This part joins a cleaning robot's wheel bogie to the two rails that lie on top of it. Measure from the middle of the bogie and from the inner plate's near face.

- Two upright plates, 70 mm apart, stand against its long sides. Each has M6 countersunk holes at -85, 0 and 85 mm, 6 mm below the rails.
- Rails: 20 mm wide, centred 131 mm either side. M6 screws come down through each at 10 and 60 mm.
- At the tail, side plates lie against its ends, flush with the rails' outer faces, with M6 screws at 24 and 46 mm, also 6 mm below the rails.
- Two motor leads, 5 and 4 mm thick, pass down at 50 and 58 mm from the middle, 36 mm from the plate.
- The motor, raised fully in its slots, leaves 26 mm of height below the rails.
- Load: 300 N on either end. Outdoors, 600 a year.

Screws come in from all four sides and from above, so the part is a solid bar that takes threads everywhere. A folded channel would need nuts that nobody can reach between the plates.

Flat 6061-T6 bar, 70 x 12 mm, already has the width that sets the plates apart; only the 282 mm length is sawn. The 12 mm thickness follows from the side screws: an M6 thread in the middle of the edge keeps 3 mm of metal above and below. It also gives the rail screws 12 mm of thread, twice their diameter, and leaves 14 mm to the motor.

The side and end threads are 14 mm deep. A 22 mm hole lets both motor leads through side by side. One pattern serves both ends of the robot: the end threads are simply left empty where there are no side plates. Everything is drilled and tapped in one jig.

The part in FreeCAD (millimetres):

```python
"""Deck.

The origin is the bar's centre, 35 mm from the inner plate's near face and 6 mm below the rails; y runs away from that plate, z is up.
DECK_RAIL_US, DECK_END_US and the second figure of DECK_HOLE count from the plate's far face, so they are 6 mm more than in the brief.
"""

import FreeCAD as App
import Part
from FreeCAD import Vector

UP = (0, 0, 1)
SIDES = (-1, 1)
PLATE = 6
PITCH = {3: 0.5, 4: 0.7, 5: 0.8, 6: 1, 8: 1.25}
GAP = 70  # between its two plates
MID_U = PLATE + GAP / 2
POST_TAP = 14
DECK_T, DECK_SCREWS, DECK_RAIL_US, DECK_END_US, DECK_HOLE, DECK_HOLE_D = 12, (-85, 0, 85), (16, 66), (30, 52), (54, 42), 22
RAIL_X = 131
RAIL_W = 20
RAIL_OUT = RAIL_X + RAIL_W / 2


def holes(shape, places, d, depth):
    """Holes that start at each place's point and run against its outward direction."""
    return shape.cut([Part.makeCylinder(d / 2, depth, Vector(*point), -Vector(*way)) for point, way in places])


def tapped(shape, places, d, depth):
    """Blind threads, drilled three pitches deeper."""
    shape = holes(shape, places, d, depth)
    return holes(shape, places, d - PITCH[d], depth + 3 * PITCH[d])


deck = Part.makeBox(2 * RAIL_OUT, GAP, DECK_T, Vector(-RAIL_OUT, -GAP / 2, -DECK_T / 2))
deck = holes(deck, [((s * RAIL_X, u - MID_U, DECK_T), UP) for s in SIDES for u in DECK_RAIL_US], 6, 2 * DECK_T)
deck = holes(deck, [((DECK_HOLE[0], DECK_HOLE[1] - MID_U, DECK_T), UP)], DECK_HOLE_D, 2 * DECK_T)
deck = tapped(deck, [((x, s * GAP / 2, 0), (0, s, 0)) for s in SIDES for x in DECK_SCREWS], 6, POST_TAP)
deck = tapped(deck, [((s * RAIL_OUT, u - MID_U, 0), (s, 0, 0)) for s in SIDES for u in DECK_END_US], 6, POST_TAP)

result = deck
Part.show(result)
```
